Datum: x from the middle, z from the underside, d forward from the back.
- Closes a 90 mm wide busbar base and carries two motor starters, 20 N together, at x ±22.5.
- Starters clip over lips 1 thick, 35 over the edges, z 34.8 to 69.8, face at d 38.
- Their connectors push on from the front in 6.5 mm channels, pitch 7.5, and grip live blades 2 thick, z 119.3 to 124.3, tips at d 39.8. Fork leaves run 1.2 to 2.9 from each blade's middle.
- No 12 mm finger may touch copper.
- Rear shell meets it at d 17.5. Three bars in there, z 78, 91, 104, have front edges at d 14 and must stay put.
- Left wall traps three T-keys, stems 2.2, z 28.6, 43.4, 66.6, up to d 28.5.
- Right side: port for a slide-in cover, z 73.3 to 111.5.
- Left side: port of the same height over the bars' live ends, closed by a panel on the infeed block that the T-keys hold.
- Two sprung rail latches behind it, x -17.5 and 27.5, slide down 2.5 to release. This shell keeps them in and ends the stroke.
- Three 2.9 mm screws hold it to the rear shell, heads seated at d 26.5 (x ±22.5, z 65) and d 22.5 (x -7, z 110.3). Two M4 wall screws seat at d 20.5, x ±37.5, z 57.5.
- Yearly need: 50,000.

Starters hang on this shell and live blades stand inside it, so it is moulded in PA6-GF30 V0.

Two hoods cover the blades. Each has four fins that form the connector's channels. A bare blade at the end of a 6.5 mm channel would be easy to touch with a tool, so the channel floor lies 2.2 mm ahead of the tip and a 2.4 mm guard stands before it. Only a 1.7 mm slot on each side is open, for the fork's leaves.

The starter rail is six ledges rather than two long lips. Windows behind their 1 mm lips let the mould core through, so no slides are needed.

Inside, ribs separate the risers that feed the blades. Tongues end 0.35 mm ahead of the bars and keep them in the rear shell's notches. Ribs behind the left wall stiffen it between the key slots.

Two bosses and four small eyes complete the front.

The part in CadQuery (millimetres):

```python
"""Front shell."""

import cadquery as cq

DRAFT, WALL, RIB, BLEND, SMALL_R = 0.5, 1.8, 1.4, 0.4, 0.6
PLAY, METAL_PLAY = 0.2, 0.35  # between mouldings, and round stamped or welded metal
HALF, TOP, HEIGHT = 44.8, 113.3, 128.3
WIDTH, INSIDE, ACROSS = (-HALF, HALF), (WALL - HALF, HALF - WALL), (-HALF - 1, HALF + 1)
SPLIT_D, FACE_D, DECK_D = 17.5, 31, 32.5
FOOT_Z = 23.3
EAR_Z = 66
DECK_Z = 69.8
STATIONS = (-22.5, 22.5)
ROOM_X, ROOM_Z = 32.2, (71.8, 111.5)  # bar room
PORT_X, PORT_Z, PORT_D = ROOM_X + RIB, (73.3, ROOM_Z[1]), 30.2
MOUTH_Z = (75, 109.8)
FIX_X, FIX_Z, FIX_D, FIX_HOLE, FIX_RECESS = 37.5, (12.5, 57.5), (16.5, 20.5), 4.5, 9  # M4 screws on 75 x 45
GROOVE_Z, GROOVE_W, GROOVE_D, GROOVE_DEEP = (27, 68.3), 2.2, (5.2, 27), 1
RAIL = 35
RAIL_LIP = 1
LATCH_X = [x + 5 for x in STATIONS]
CHANNEL_W = 7.6
LUG_D = 21.3
LUG_H = 4
NOSE_Z, LATCH_TRAVEL = 27, 2.5
COIL = 6
COIL_FITTED = 28
COIL_D = 15.9
LUG_Z, COIL_ROOM_D = FOOT_Z + COIL_FITTED, COIL_D + COIL / 2 + PLAY
LEDGE_MID, LEDGE_H, LEDGE_D, LEDGE_BEVEL = DECK_Z - RAIL / 2, 7.6, 38, (3, 2)
LEDGE_HALF, LEDGE_X, LEDGE_ENDS, LEDGE_WALL, LEDGE_POCKET = 15.5, 29.7, (44.5, 41.1), 1.2, 4
BOSS, BOSS_MOUTH = 8, 3.4
EYE_X, EYE_Z, EYE, EYE_HOLE, EYE_D = (-40.2, -5, 5, 40.2), 45.9, 5.6, 3.6, 34
LABEL_W, LABEL_Z, LABEL_DEEP = 49, (73.5, 105), 0.2
FIELD, FIELD_X, FIELD_Z = (6.3, 7.3), 28.3, 93.3
HOOD_W = 24.4
HOOD_Z = 113
ROOF_D = 43.5
HOOD_D = 55.5
HOOD_EDGE = 0.8
FIN_Z, FIN_R, CHIN = 126.8, 1.5, (3.5, 2)
POLE = 7.5
POLES = (-POLE, 0, POLE)
BAY_W, BAY_Z, BAY_D = 6.5, 116.4, 42
GUARD_W, GUARD_Z, RAMP_W, RAMP_DEEP, RAMP_SLANT = 2.4, (117.9, 125.7), 7.8, 2.2, 4.3
DUCT_W = 6.3
DUCT_Z = (115, 124.9)
PASSAGE_W = 2.6
CONTACT_SLOT, GUARD_WEB_D = (GUARD_W / 2, 2.9), 49  # lets a leaf of the connector's fork in beside each guard
COPPER = 2
PHASE = 13
BAR_Z = [104 - k * PHASE for k in range(3)]
BAR_D = (4, 14)
BLADE_Z = (119.3, 124.3)
KEYS = (28.6, 43.4, 66.6)
KEY_D = (8, 28.5)
KEY_SLOTS = (2.15, 2.5)
KEY_RIBS = (32.4, 39.6, 48.6)  # back the shells' side wall between the key slots
HEAD = 5.5
GRIP = 5
PILOT, CLEAR, SCREW_BOSS = 2.4, 3.2, 6.2
COUNTERBORE = 6.6
CUP = 10
SCREWS = [(STATIONS[0], 65, 26.5), (STATIONS[1], 65, 26.5), (-7, 110.3, SPLIT_D + GRIP)]


def about(middle, width):
    return middle - width / 2, middle + width / 2


def inset(span, by):
    return span[0] + by, span[1] - by


def both(span):
    return (-span[1], -span[0]), span


def front(depth, x=0, z=0):
    return cq.Workplane("XZ", origin=(x, -depth, z))


def side(x):
    return cq.Workplane(cq.Plane((x, 0, 0), (0, -1, 0), (-1, 0, 0)))


def block(xs, zs, depths, r=0, angle=DRAFT):
    """A rectangle, drafted from the first depth to the second."""
    plane = front(depths[0], sum(xs) / 2, sum(zs) / 2)
    width, height = xs[1] - xs[0], zs[1] - zs[0]
    if r:
        outline = plane.placeSketch(cq.Sketch().rect(width, height).vertices().fillet(r))
    else:
        outline = plane.rect(width, height)
    return outline.extrude(depths[1] - depths[0], taper=angle)


def peg(at, diameter, depths, run=None, angle=DRAFT):
    """A circle, drafted from the first depth to the second; run (length, heading) draws it out to a U."""
    plane, r = front(depths[0], *at), diameter / 2
    if run:
        length, heading = run
        outline = (
            plane.transformed(rotate=(0, 0, heading))
            .moveTo(0, r)
            .threePointArc((-r, 0), (0, -r))
            .lineTo(length, -r)
            .lineTo(length, r)
            .close()
        )
    else:
        outline = plane.circle(r)
    return outline.extrude(depths[1] - depths[0], taper=angle)


def hood_section():
    half = HOOD_W / 2
    return front(SPLIT_D).polyline([
        (-half, HOOD_Z), (half, HOOD_Z), (half, HEIGHT - HOOD_EDGE), (half - HOOD_EDGE, HEIGHT),
        (HOOD_EDGE - half, HEIGHT), (-half, HEIGHT - HOOD_EDGE),
    ]).close()


def hood_ramp():
    """The groove in a hood's roof, which runs out toward the front."""
    return (
        block(about(0, RAMP_W), (0, HOOD_W), (0, ROOF_D - SPLIT_D))
        .rotate((0, 0, 0), (1, 0, 0), -RAMP_SLANT)
        .translate((0, -SPLIT_D, HEIGHT - RAMP_DEEP))
    )


def hood():
    """Four fins and three guards, which lead the connector's forks to the blades under the roof."""
    outline = (
        side(HOOD_W)
        .polyline([(SPLIT_D, HOOD_Z), (HOOD_D - CHIN[0], HOOD_Z), (HOOD_D, HOOD_Z + CHIN[1]), (HOOD_D, FIN_Z - PLAY),
                   (ROOF_D, FIN_Z), (ROOF_D, HEIGHT), (SPLIT_D, HEIGHT)])
        .close()
        .extrude(2 * HOOD_W)
        .edges("|X").edges("<Y").edges(">Z")
        .fillet(FIN_R)
    )
    body = hood_section().extrude(HOOD_D - SPLIT_D, taper=DRAFT).intersect(outline).cut(hood_ramp())
    for x in POLES:
        body = (
            body.cut(block(about(x, BAY_W), (BAY_Z, FIN_Z + PLAY), (HOOD_D, BAY_D)))
            .union(block(about(x, GUARD_W), GUARD_Z, (BAY_D, HOOD_D), angle=2 * DRAFT))
            .union(block(about(x, RIB), (BAY_Z - 1, GUARD_Z[0] + 1), (BAY_D, GUARD_WEB_D)))
        )
    return body


def shell_openings(body):
    """Everything that goes through the front shell: contact slots, ledge pockets, holes and notches."""
    for x in [x + pole for x in STATIONS for pole in POLES]:
        for xs in both(CONTACT_SLOT):
            body = body.cut(block(xs, inset(BLADE_Z, -PLAY), (BAY_D - WALL, BAY_D)).translate((x, 0, 0)))
    low = DECK_Z - RAIL
    for zs, end in zip(((low - PLAY, low + LEDGE_POCKET), (DECK_Z - LEDGE_POCKET, DECK_Z + PLAY)), LEDGE_ENDS):
        for xs in both((LEDGE_WALL / 2, LEDGE_HALF - LEDGE_WALL)) + both((LEDGE_X + LEDGE_WALL, min(end, HALF - 1.2) - LEDGE_WALL)):
            body = body.cut(block(xs, zs, (FACE_D - WALL, LEDGE_D - RAIL_LIP)))
    for x in EYE_X:
        body = body.cut(peg((x, EYE_Z), EYE_HOLE, (DECK_D - WALL, EYE_D)))
    for x, z, seat in SCREWS:
        body = body.cut(peg((x, z), CLEAR, (seat - GRIP, seat), angle=0))
    for x in (-FIX_X, FIX_X):
        body = body.cut(peg((x, FIX_Z[1]), FIX_HOLE, (SPLIT_D, FIX_D[1]), angle=0))
    for x in LATCH_X:
        body = body.cut(block(about(x, CHANNEL_W), (FOOT_Z, NOSE_Z), (SPLIT_D, COIL_ROOM_D)))
    for z in KEYS:
        body = body.cut(block((ACROSS[0], INSIDE[0] + 1), about(z, KEY_SLOTS[1]), (SPLIT_D, KEY_D[1])))
    return body


bottom, back = FOOT_Z + PLAY, FACE_D - WALL
shell = block(WIDTH, (bottom, TOP), (SPLIT_D, DECK_D)).faces("<Y").edges().fillet(BLEND)
shell = shell.cut(block(ACROSS, (DECK_Z, HEIGHT), (DECK_D, FACE_D), angle=0))
for xs in both((LEDGE_ENDS[1], ACROSS[1])):
    shell = shell.cut(block(xs, (EAR_Z, TOP), (DECK_D, FACE_D), angle=0))
shell = (
    shell.cut(block((-ROOM_X, ROOM_X), ROOM_Z, (SPLIT_D, back)))
    .cut(block(INSIDE, (bottom + WALL, ROOM_Z[0] - RIB), (SPLIT_D, back)))
    .cut(block(INSIDE, (bottom + WALL, EAR_Z - WALL), (SPLIT_D, DECK_D - WALL)))
)

# Ports: the right one has lips that guide the end cover
shell = (
    shell.cut(block((ACROSS[0], -PORT_X), PORT_Z, (FACE_D, SPLIT_D), r=SMALL_R))
    .cut(block((PORT_X, HALF - RIB), PORT_Z, (FACE_D, SPLIT_D)))
    .cut(block((FIX_X, ACROSS[1]), MOUTH_Z, (FACE_D, SPLIT_D)))
    .cut(block((PORT_X, ACROSS[1]), (PORT_Z[0], HEIGHT), (FACE_D, PORT_D)))
)

# Hoods, with a duct for each tap and ribs between the risers
one_hood = hood()
for station in STATIONS:
    shell = shell.union(one_hood.translate((station, 0, 0)))
    for x in POLES:
        shell = shell.cut(block(about(station + x, DUCT_W), DUCT_Z, (SPLIT_D, BAY_D - WALL)))
        shell = shell.cut(block(about(station + x, PASSAGE_W), (BAR_Z[0], BAY_Z), (SPLIT_D, back)))
    for x in about(station, POLE):
        shell = shell.union(block(about(x, RIB), inset(ROOM_Z, -1), (back, SPLIT_D)))

# Tongues hold the bars down in the rear shell's notches
shell = shell.union(block(about(0, RIB), inset(ROOM_Z, -1), (back, SPLIT_D)))
for xs in (*both((ROOM_X, PORT_X)), about(0, RIB)):
    for z in BAR_Z:
        shell = shell.union(block(inset(xs, PLAY), about(z, COPPER), (SPLIT_D, BAR_D[1] + METAL_PLAY)))

# Starter rail, bosses and eyes
for zs, end in zip(((DECK_Z - RAIL, DECK_Z - RAIL + LEDGE_H), (DECK_Z - LEDGE_H, DECK_Z)), LEDGE_ENDS):
    for xs in (*both((LEDGE_X, end)), (-LEDGE_HALF, LEDGE_HALF)):
        shell = shell.union(block(xs, zs, (DECK_D, LEDGE_D)))
(low, high), (deep, wide) = about(LEDGE_MID, RAIL - 2 * LEDGE_H), LEDGE_BEVEL
shell = shell.cut(
    side(ACROSS[0])
    .polyline([(LEDGE_D - deep, low), (LEDGE_D, low - wide), (LEDGE_D, high + wide), (LEDGE_D - deep, high)])
    .close()
    .extrude(ACROSS[0] - ACROSS[1])
)
for x in STATIONS:
    shell = (
        shell.union(peg((x, LEDGE_MID), BOSS, (DECK_D, LEDGE_D)).faces("<Y").edges().fillet(BLEND))
        .cut(peg((x, LEDGE_MID), PILOT, (LEDGE_D, DECK_D)))
        .cut(peg((x, LEDGE_MID), BOSS_MOUTH, (LEDGE_D, LEDGE_D - BLEND)))
    )
for x in EYE_X:
    eye = peg((x, EYE_Z), EYE, (DECK_D, EYE_D), run=(EYE_HOLE + 1, -90)).faces("<Y").edges().fillet(BLEND)
    shell = shell.union(eye).cut(peg((x, EYE_Z), EYE_HOLE + 2 * BLEND, (EYE_D, EYE_D - 1), angle=45))

# Recesses for the wall fixings and the screws
for x, heading in ((-FIX_X, 180), (FIX_X, 0)):
    shell = (
        shell.union(peg((x, FIX_Z[1]), FIX_RECESS + 2 * RIB, (DECK_D - WALL, SPLIT_D), run=(HALF - FIX_X - 1, heading)))
        .cut(peg((x, FIX_Z[1]), FIX_RECESS, (DECK_D, FIX_D[1]), run=(FIX_RECESS, heading)))
    )
for x, z, seat in SCREWS[:2]:
    shell = (
        shell.union(peg((x, z), CUP, (DECK_D - WALL, seat - WALL), run=(SCREW_BOSS, 90)))
        .union(peg((x, z), SCREW_BOSS, (seat - WALL, seat - GRIP)))
        .cut(peg((x, z), COUNTERBORE, (DECK_D, seat)))
    )
x, z, seat = SCREWS[2]
notch = cq.Sketch().rect(COUNTERBORE, COUNTERBORE + 2).vertices(">X and <Y").fillet(HEAD / 2)
shell = (
    shell.union(block(about(x, CUP), (z - CUP / 2, TOP - 1), (back, seat - WALL)))
    .union(block(about(x, SCREW_BOSS), (z - SCREW_BOSS / 2, TOP - 1), (seat - WALL, SPLIT_D)))
    .cut(front(FACE_D, x, z + 1).placeSketch(notch).extrude(seat - FACE_D, taper=DRAFT))
)
for z in KEY_RIBS:
    shell = shell.union(block((INSIDE[0] - 1, -FIX_X), about(z, RIB), (DECK_D - WALL, SPLIT_D)))
shell = shell_openings(shell)

# A stepped rib keeps each latch and its spring in, and ends the stroke
for x in LATCH_X:
    shell = (
        shell.union(block(about(x, RIB), (bottom + 1, LUG_Z + LUG_H), (DECK_D - WALL, LUG_D + PLAY)))
        .union(block(about(x, RIB), (bottom + 1, LUG_Z - LATCH_TRAVEL + PLAY / 2), (DECK_D - WALL, COIL_ROOM_D)))
    )

# Key groove, and sunk fields for the rating label and the phase marks
fields = (
    front(FACE_D, 0, FIELD_Z)
    .rarray(2 * FIELD_X, PHASE, 2, 3)
    .rect(*FIELD)
    .extrude(-LABEL_DEEP)
    .edges("|Y")
    .fillet(0.5)
)
shell = (
    shell.cut(block((HALF - GROOVE_DEEP, ACROSS[1]), about(GROOVE_Z[1], GROOVE_W), (SPLIT_D, GROOVE_D[1])))
    .cut(block(about(0, LABEL_W), LABEL_Z, (FACE_D, FACE_D - LABEL_DEEP), r=1))
    .cut(fields)
)

result = shell
```
